A delivery robot looks at the floor ahead through a depth camera high in its trunk. This part hangs the camera from a horizontal 3 mm plate.

Positions are from the body's axis, y forward, and down from the plate's underside.

- The plate has two 4.5 mm holes at x = ±18, y = 188. Once the plate is in place, screws can be reached only from above.
- The camera is 90 × 25 × 25 mm and weighs 75 g, with M3 threads in its back at x = ±22.5.
- The centre of its front belongs at y = 202, 89 mm down, behind a window, looking 20 degrees below level.
- Shocks from thresholds reach 5 g and should move the camera less than 1 mm.
- One per robot, 1,000 a year.

One bend can give both the reach and the viewing angle. A 2 mm aluminium strip, 60 mm wide, lies under the plate with a 29 mm tongue. It turns at y = 208 and runs down and back at 20 degrees from upright. A camera screwed flat to that leg looks 20 degrees down with no wedge.

Its seat is 86 mm along the leg. With the camera's 25 mm depth, that brings the front to the window.

At 5 g the camera pulls with 3.7 N. On an 86 mm cantilever of 60 × 2 section this gives about 0.3 mm, inside the limit.

The tongue has two 5.4 mm holes for pressed-in M4 nuts, since the screws come from above. The leg has two 3.4 mm holes for the camera's screws. At this volume, a laser-cut blank with one bend needs no tool of its own.

The model, in FreeCAD:

```python
"""Camera bracket. Here z runs up from the floor, and the plate's underside is at ROOF_Z."""

import math
import FreeCAD as App
import Part
from FreeCAD import Vector

ROOF_Z = 869
PANEL_T = 2
CLEAR = {3: 3.4, 4: 4.5, 5: 5.5, 6: 6.6}
CLINCH_D = {3: 4.2, 4: 5.4}
CAMERA_HOLE_XS = (-22.5, 22.5)
CAMERA_BRACKET_SCREW = (18, 188)
CAMERA_BEND_Y, CAMERA_TILT, CAMERA_DROP = 208, 20, 86


def tan(angle):
    return math.tan(math.radians(angle))


def both(*places):
    """The places and their mirror images across x = 0."""
    return [(side * x, *rest) for x, *rest in places for side in (-1, 1)]


def peg(at, way, d, length, draft=0):
    """A round peg that starts with diameter d and widens by its draft."""
    if draft:
        return Part.makeCone(d / 2, d / 2 + length * tan(draft), length, at, way)
    return Part.makeCylinder(d / 2, length, at, way)


def bent(plane, points, width, t, round_ends=(0, -1)):
    """A strip along points in the plane; its metal lies left of the way, and its bends have a radius of t inside."""
    face = [Vector(x, y, 0) for x, y in points]
    lefts = [Vector(0, 0, 1).cross(b - a).normalize() for a, b in zip(face, face[1:])]
    back = [p + (m + n) * (t / (1 + m.dot(n))) for p, m, n in zip(face, lefts[:1] + lefts, lefts + lefts[-1:])]
    section = [p - Vector(0, 0, width / 2) for p in face + back[::-1]]
    strip = Part.Face(Part.makePolygon(section + section[:1])).extrude(Vector(0, 0, width))

    def edge_at(place):
        return min(strip.Edges, key=lambda e: e.CenterOfMass.distanceToPoint(place))

    for p, q, m, n in zip(face[1:], back[1:], lefts, lefts[1:]):
        for corner, radius in zip((q, p) if m.cross(n).z > 0 else (p, q), (t, 2 * t)):
            strip = strip.makeFillet(radius, [edge_at(corner)])
    tips = [(face[k] + back[k]) * 0.5 + Vector(0, 0, side * width / 2) for k in round_ends for side in (-1, 1)]
    if tips:
        strip = strip.makeFillet(4, [edge_at(tip) for tip in tips])
    return strip.transformed(plane.toMatrix())


YZ = App.Placement(Vector(0, 0, 0), App.Rotation(Vector(0, 1, 0), Vector(0, 0, 1), Vector(1, 0, 0)))
CAMERA_LEG = App.Placement(
    Vector(0, CAMERA_BEND_Y, ROOF_Z),
    App.Rotation(Vector(-1, 0, 0), Vector(0, tan(CAMERA_TILT), 1), Vector(0, 1, -tan(CAMERA_TILT))),
)
CAMERA_SEAT = CAMERA_LEG * App.Placement(Vector(0, -CAMERA_DROP, 0), App.Rotation())

toe = CAMERA_LEG.multVec(Vector(0, -CAMERA_DROP - 12, 0))
bracket = bent(YZ, [(toe.y, toe.z), (CAMERA_BEND_Y, ROOF_Z), (CAMERA_BRACKET_SCREW[1] - 9, ROOF_Z)], 60, PANEL_T)
bracket = bracket.cut([peg(Vector(x, y, ROOF_Z), Vector(0, 0, -1), CLINCH_D[4], PANEL_T) for x, y in both(CAMERA_BRACKET_SCREW)])
seat_way = CAMERA_SEAT.Rotation.multVec(Vector(0, 0, -1))
bracket = bracket.cut([peg(CAMERA_SEAT.multVec(Vector(x, 0, 0)), seat_way, CLEAR[3], PANEL_T) for x in CAMERA_HOLE_XS])

result = bracket
Part.show(result)
```
